Twelve identical hinges in a worn hand device each need a removable pin, 480 a year in all.

Datum: one outer face of the fork. The fork is 11 mm wide, with a gap of 5.7 mm in its middle for a lever 5 mm thick. All holes are drilled to 5.3 mm, with a 0.3 mm lead-in, in printed plastic.

The worst hinge carries 79 N across the pin. The hinges turn back and forth by up to 70°, about once a second, dry and indoors. The plastic must not be squeezed, or the joint will drag.

The workshop takes hinges apart with pliers and stocks E-clips DIN 6799-4, which are 0.7 mm thick and need a 4 mm groove. The whole device may weigh 200 g, so twelve of anything counts.

Strength is no issue: 79 N bend a 5 mm pin to about 9 MPa. Weight decides the material. Twelve pins weigh 12 g in aluminium 7075-T6 and would weigh 33 g in steel. They are turned from bar, with shank and groove cut in one chucking.

The 5 mm shank has 0.3 mm of play in the holes and presses on the 4.4 mm of lever between the lead-ins with 79 / (5 × 4.4) = 3.6 MPa.

From the head to the groove is 11.4 mm, 0.4 mm more than the fork, so head and clip never clamp the plastic. The groove is 4 mm in diameter and 0.75 mm wide for the 0.7 mm clip, with 1.6 mm of pin beyond it to back the clip. The head, 8.5 mm across and 1.5 mm thick, covers the hole and its lead-in. Both ends are chamfered by 0.3 mm.

The model, in CadQuery:

```python
"""Clevis pin. The head bears on z = 0, and the shank points to +Z."""

import cadquery as cq

FORK_W = 11
PIVOT_HOLE, PIVOT_PLAY = 5.3, 0.3
PIN_D = PIVOT_HOLE - PIVOT_PLAY
PIN_HEAD_D, PIN_HEAD_T, PIN_EDGE = 8.5, 1.5, 0.3
CLIP_T = 0.7
GROOVE_D, GROOVE_W = 4, CLIP_T + 0.05
PIN_FLOAT, PIN_END = 0.4, 1.6
PIN_GRIP = FORK_W + PIN_FLOAT
PIN_L = PIN_GRIP + GROOVE_W + PIN_END

pin = (
    cq.Workplane("XY")
    .circle(PIN_D / 2)
    .extrude(PIN_L)
    .union(cq.Workplane("XY").circle(PIN_HEAD_D / 2).extrude(-PIN_HEAD_T))
    .faces("<Z or >Z")
    .edges()
    .chamfer(PIN_EDGE)
)
groove = (
    cq.Workplane("XY")
    .workplane(offset=PIN_GRIP)
    .circle(PIN_D)
    .circle(GROOVE_D / 2)
    .extrude(GROOVE_W)
)

result = pin.cut(groove)
```
